An angled connector stands on top of a servo motor, and this pad joins it to the end shield. Take the middle of the shield's flat top as datum: 33 mm along the shaft, with y toward the flange. The shield has M3 threads, 7.5 deep, at x/y 22.5/6, −22.5/11.5, −22.5/−11.5 and 22.5/−11.5. A 15 mm lead passage lies at 0/4, with an O-ring groove round it, 17 to 21 across.

The connector's foot, 32 × 23, is centred on the passage. It has an O-ring groove of the same size and M3 threads, 7.5 deep, on a 24 × 15 pattern, open only from below. The connector is 40 tall, and its top may stand 46 above the shield. Leads pass through with their plugs, the joint keeps out splashes, and it earths the connector. Make 3,000 a year.

The connector can only be screwed from below and the shield only from above, so the pad takes both sets of screws. I mill it from 6061 flat bar in two set-ups; the shape is too plain to earn a die.

It is 54 × 33, flush with the shield's length, and 6 thick. M3 × 12 screws then reach 6 mm into either set of threads. All eight heads are countersunk. Those under the connector would otherwise keep the pad off the shield, and their sinks end 0.25 outside the O-ring groove. The four upper heads lie about 3 mm clear of the connector's foot, so a key reaches them with the connector on.

The 15 mm passage goes straight through. One hole is out of pattern, as in the shield, so the pad fits one way only. The joint faces stay free of paint, for the seals and for earthing.

The part in FreeCAD (millimetres):

```python
"""Connector pad."""

import FreeCAD as App
import Part
from FreeCAD import Vector

HOUSING_AT, HOUSING_L, REAR_L = 50, 117, 33
REAR_AT = HOUSING_AT + HOUSING_L
CLEAR = {3: 3.4, 4: 4.5, 5: 5.5}
COUNTERSINK = 6.8  # ISO 10642 M3
PAD_W, PAD_T, PAD_R = 54, 6, 2
PAD_SCREWS = [(22.5, 6), (-22.5, 11.5), (-22.5, -11.5), (22.5, -11.5)]  # the far front one is set back, so that the pad fits one way only
PAD_AT = REAR_AT + REAR_L / 2
PASSAGE_D = 15
PASSAGE_AT = 179.5
PASSAGE = Vector(0, PAD_AT - PASSAGE_AT, 0)  # on the pad, whose y points to the flange
FOOT_SCREWS = (24, 15)


def corners(width, height=None):
    height = height or width
    return [(x * width / 2, y * height / 2) for x, y in ((1, 1), (-1, 1), (-1, -1), (1, -1))]


def countersunk_hole(at, direction):
    """An M3 clearance hole through the pad, with its 90 degree countersink at the start."""
    r, head_r = CLEAR[3] / 2, COUNTERSINK / 2
    hole = Part.makeCylinder(r, PAD_T, at, direction)
    return hole.fuse(Part.makeCone(head_r, r, head_r - r, at, direction))


pad = Part.makeBox(PAD_W, REAR_L, PAD_T, Vector(-PAD_W / 2, -REAR_L / 2, 0))
pad = pad.makeFillet(PAD_R, [e for e in pad.Edges if e.BoundBox.ZLength > PAD_T / 2])

holes = [Part.makeCylinder(PASSAGE_D / 2, PAD_T, PASSAGE)]
for x, y in PAD_SCREWS:
    holes.append(countersunk_hole(Vector(x, y, PAD_T), Vector(0, 0, -1)))
for x, y in corners(*FOOT_SCREWS):
    holes.append(countersunk_hole(PASSAGE + Vector(x, y, 0), Vector(0, 0, 1)))  # the connector's screws

result = pad.cut(holes).removeSplitter()
Part.show(result)
```
